Eight M6 screws of class 12.9, evenly spaced on a Ø42 circle, clamp a robot's cast aluminium arm to its elbow reducer, which gives up to 178 N m. Each pulls with about 16 kN under a Ø10 head, more than the casting can bear there. The part must spread that force over the floor of a round recess, Ø56 and 24 mm deep. A Ø27 hole in the recess's middle must stay open for a service tool. It sits under a closed cap. 300 are needed a year.

A bare head bears on the ring between Ø10 and a 6.6 mm hole, only 44 mm², so 16 kN presses at about 360 MPa. That would sink into cast aluminium, and the screws would lose their tension.

One ring under all eight heads is simpler to fit than eight washers and uses the whole floor. It is Ø55.4 outside, 0.3 mm a side clear of the recess, and Ø28 inside, just clear of the service hole. Less its holes that is about 1520 mm², so the mean pressure falls to 8 × 16 000 / 1520 = 84 MPa.

The ring is 5 mm thick so that it carries the load out from the heads instead of dishing. S355 plate bears the pressure under the heads. It is laser-cut, holes included, then tumbled and zinc-plated. Both faces stay as rolled, so no machining is needed.

The model, in CadQuery:

```python
"""J3 clamp ring."""

import cadquery as cq

CLEAR = {3: 3.4, 4: 4.5, 5: 5.5, 6: 6.6, 8: 9, 10: 11}
out_pcd, out_n, out_m = 42, 8, 6  # size 25
HUB3 = (72, 56)
CLAMP_RING = 5

recess = HUB3[1]

result = (
    cq.Workplane("XY")
    .circle(recess / 2 - 0.3)
    .circle(out_pcd - recess / 2)
    .extrude(CLAMP_RING)
    .faces(">Z")
    .workplane(origin=(0, 0, CLAMP_RING))
    .polarArray(out_pcd / 2, 22.5, 360, out_n)
    .hole(CLEAR[out_m])
)
```
